Suction air from a robot's gripper has to pass to the blower down the middle of the robot's waist, where two cable bundles twist by 180° either way inside a liner of 120.65 mm bore. This part leads the air and must stand still. Heights run from the base's underside: a hose cuff of 50 mm bore grips 20 mm of its lower end, at -70; a flat steel strap under the base, between -17 and -22, has to hold it; and a swivel fitting with a 51 mm socket, 22 mm deep, is bonded on at the top, at 485. The air is 0.4 bar below atmosphere and flows at about 50 m³/h, measured as free air. Carton dust comes with it. The yearly number is 800.

The cables rub along this pipe for years, so its outside should be smooth and free of rust without paint that could wear through. Polished stainless 304 tube gives that as bought.

At 50.8 mm outside it is pressed into the 50 mm cuff and enters the 51 mm socket with 0.2 mm for adhesive. In the 120.65 mm liner it leaves a ring about 35 mm wide for the cables, more than a ribbed 60 mm hose would.

The wall is 1.5 mm. That is ample for 0.4 bar from outside, and it can be welded to the strap. In the 47.8 mm bore the 50 m³/h of free air, thinned to 83 by the vacuum, moves at about 13 m/s.

The tube is sawn to 555 mm, from height -70 to 485. It has no bends or holes, so nothing catches the cables or gathers dust.

CAD program (build123d, mm):

```python
"""Air pipe."""

import math
from functools import cache
from build123d import *

LEAD_IN = 0.8
PITCH = {3: 0.5, 4: 0.7, 5: 0.8, 6: 1, 8: 1.25, 10: 1.5, 12: 1.75, 14: 1.5, 16: 2, 20: 2.5, 24: 3}
CLEAR = {3: 3.4, 4: 4.5, 5: 5.5, 6: 6.6, 8: 9, 10: 11, 12: 13.5, 16: 17.5, 20: 22, 24: 26}
SUNK_HEAD = {8: 17.92}  # ISO 10642
AIR_PIPE, AIR_PIPE_WALL, AIR_PIPE_Z = 50.8, 1.5, (-70, 485)  # it stands still in the waist, and the cables slide round it


def outline(nodes):
    """A face from corners (x, y), rounded corners (x, y, r) and eyes (x, y, r, EYE); with eyes they run anticlockwise."""
    count = len(nodes)
    centres = [Vector(n[0], n[1]) for n in nodes]
    radii = [n[2] if len(n) == 4 else 0 for n in nodes]
    legs = []
    for k in range(count):
        j = (k + 1) % count
        span = centres[j] - centres[k]
        out = span.normalized().rotate(Axis.Z, -math.degrees(math.acos((radii[k] - radii[j]) / span.length)))
        legs.append((centres[k] + out * radii[k], centres[j] + out * radii[j]))
    turns = []
    for k, node in enumerate(nodes):
        come, go = ((b - a).normalized() for a, b in (legs[k - 1], legs[k]))
        if len(node) == 4:
            sweep = math.degrees(math.atan2(come.cross(go).Z, come.dot(go))) % 360
            turns.append((legs[k - 1][1], centres[k] + (legs[k - 1][1] - centres[k]).rotate(Axis.Z, sweep / 2), legs[k][0]))
        elif len(node) == 3:
            half = math.acos(come.dot(go)) / 2
            back = node[2] * math.tan(half)
            turns.append((centres[k] - come * back, centres[k] + (go - come).normalized() * node[2] * (1 / math.cos(half) - 1), centres[k] + go * back))
        else:
            turns.append((centres[k],))
    edges = []
    for k, turn in enumerate(turns):
        edges += [Edge.make_three_point_arc(*turn)] if len(turn) == 3 else []
        edges.append(Edge.make_line(turn[-1], turns[(k + 1) % count][0]))
    face = Face(Wire(edges))
    return face if face.normal_at().Z > 0 else Face(Wire([edge.reversed() for edge in edges[::-1]]))


def turned(profile):
    """A solid about z from (radius, z) corners."""
    with BuildPart() as part:
        revolve(Plane.XZ * outline(profile), Axis.Z)
    return part.part


def tap_drill(d, depth):
    return round(d - PITCH[d] + 0.01, 1), depth + 3 * PITCH[d]


@cache
def cutter(kind, d, depth):
    r = d / 2
    if kind == "tap":
        core, deep = tap_drill(d, depth)
        return turned([(0, 0), (r, 0), (r, -depth), (core / 2, -depth), (core / 2, -deep), (0, -deep - 0.3 * core)])
    if kind == "sink":
        return turned([(0, 0), (SUNK_HEAD[d] / 2, 0), (CLEAR[d] / 2, (CLEAR[d] - SUNK_HEAD[d]) / 2), (CLEAR[d] / 2, -depth), (0, -depth)])
    if kind == "boss":
        return turned([(r - LEAD_IN, 0), (r + 15, 0), (r + 15, -depth), (r, -depth), (r, -LEAD_IN)])
    mouth = [(r + LEAD_IN, 0), (r, -LEAD_IN)] if kind == "bore" else [(r, 0)]
    return turned([(0, 0), *mouth, (r, -depth), (0, -depth - 0.3 * d * (kind == "drill"))])


def machine(*groups):
    """Takes the cuts out of the part that is being built."""
    sizes = {}
    for cut in (cut for group in groups for cut in group):
        sizes.setdefault(cut[:3], []).append(cut.place)
    for size, places in sizes.items():
        add([place * cutter(*size) for place in places], mode=Mode.SUBTRACT)


def tube(d, wall, z0, z1, holes=()):
    with BuildPart() as part:
        with BuildSketch(Plane.XY.offset(z0)):
            Circle(d / 2)
            Circle(d / 2 - wall, mode=Mode.SUBTRACT)
        extrude(amount=z1 - z0)
        machine(holes)
    return part.part


result = tube(AIR_PIPE, AIR_PIPE_WALL, *AIR_PIPE_Z)
```
